Two parallel piston rods push a plate that runs on its own stiff guide, so each needs a link that passes 220 N along the rod and nothing sideways. The link screws into the rod's tip, 9.2 mm across with an M6 thread 12 mm deep, and works in an open notch of the plate. From the tip, the plate's near face is 3 mm away; the notch is 12 mm wide for 6.5 mm of thickness, then 19 mm wide for another 6.5 mm to the front. It is tightened from the front to 1.5 N m. Volume is 3,000 a year.

A spool does this: one flange on each side of the notch's web and a thinner neck through it. I turn it in one piece from 303 stainless, with its M6 stud, so there is no joint inside the link.

The neck is 10 mm in a 12 mm notch, which leaves 1 mm all round for rods that aren't quite in line with the guide. The flanges stand 6.7 mm apart on a 6.5 mm web; that 0.2 mm of float lets the spool slide sideways without clamping the plate, at the price of as much lost motion on reversal.

The inner flange is 16 x 3 mm and fills the gap behind the plate. The outer one is 15 mm, with 2 mm of room in its recess, and ends 3.3 mm below the plate's front. A broached 5 mm key socket is reached from there.

The part in CadQuery (millimetres):

```python
"""Floating bushing. Origin: on the face that meets the rod's tip."""

import math
import cadquery as cq

DRILL_POINT = 140
LEAD = 0.3  # lead-in chamfer
WEB_T = 6.5
UNDERCUT_D, UNDERCUT_L = 4.6, 2
THREAD_LEAD = 0.7
BUSH_STUD = 10
FLANGE_D, HEAD_D, FLANGE_T, NECK_D, FLOAT = 16, 15, 3, 10, 0.2
BUSH_L = 2 * FLANGE_T + WEB_T + FLOAT
BUSH_KEY, BUSH_KEY_DEPTH = 5, 4
CHIP_ROOM, KEY_PLAY = 1.5, 0.05  # under and across a broached socket


def drilled(d, depth, z):
    """A drilled hole, going down the z axis from height z."""
    point = d / 2 / math.tan(math.radians(DRILL_POINT / 2))
    return (
        cq.Workplane("XZ")
        .polyline([(0, z), (d / 2, z), (d / 2, z - depth), (0, z - depth - point)])
        .close()
        .revolve(360, (0, 0, 0), (0, 1, 0))
    )


def hex_socket(key, depth, z):
    """A key socket, sunk from the face at height z."""
    return cq.Workplane("XY", origin=(0, 0, z)).polygon(6, 2 * key / math.sqrt(3)).extrude(-depth)


def stud(length):
    """Half outline of an M6 stud below z = 0, from its tip to its undercut."""
    return [
        (0, -length),
        (3 - THREAD_LEAD, -length),
        (3, THREAD_LEAD - length),
        (3, -UNDERCUT_L),
        (UNDERCUT_D / 2, -UNDERCUT_L),
        (UNDERCUT_D / 2, 0),
    ]


r, head, outer = FLANGE_D / 2, HEAD_D / 2, BUSH_L - FLANGE_T
half = [
    *stud(BUSH_STUD),
    (r - LEAD, 0),
    (r, LEAD),
    (r, FLANGE_T - LEAD),
    (r - LEAD, FLANGE_T),
    (NECK_D / 2, FLANGE_T),
    (NECK_D / 2, outer),
    (head - LEAD, outer),
    (head, outer + LEAD),
    (head, BUSH_L - LEAD),
    (head - LEAD, BUSH_L),
    (0, BUSH_L),
]

result = (
    cq.Workplane("XZ")
    .polyline(half)
    .close()
    .revolve(360, (0, 0, 0), (0, 1, 0))
    .cut(drilled(BUSH_KEY, BUSH_KEY_DEPTH + CHIP_ROOM, BUSH_L))
    .cut(hex_socket(BUSH_KEY + KEY_PLAY, BUSH_KEY_DEPTH, BUSH_L))
)
```
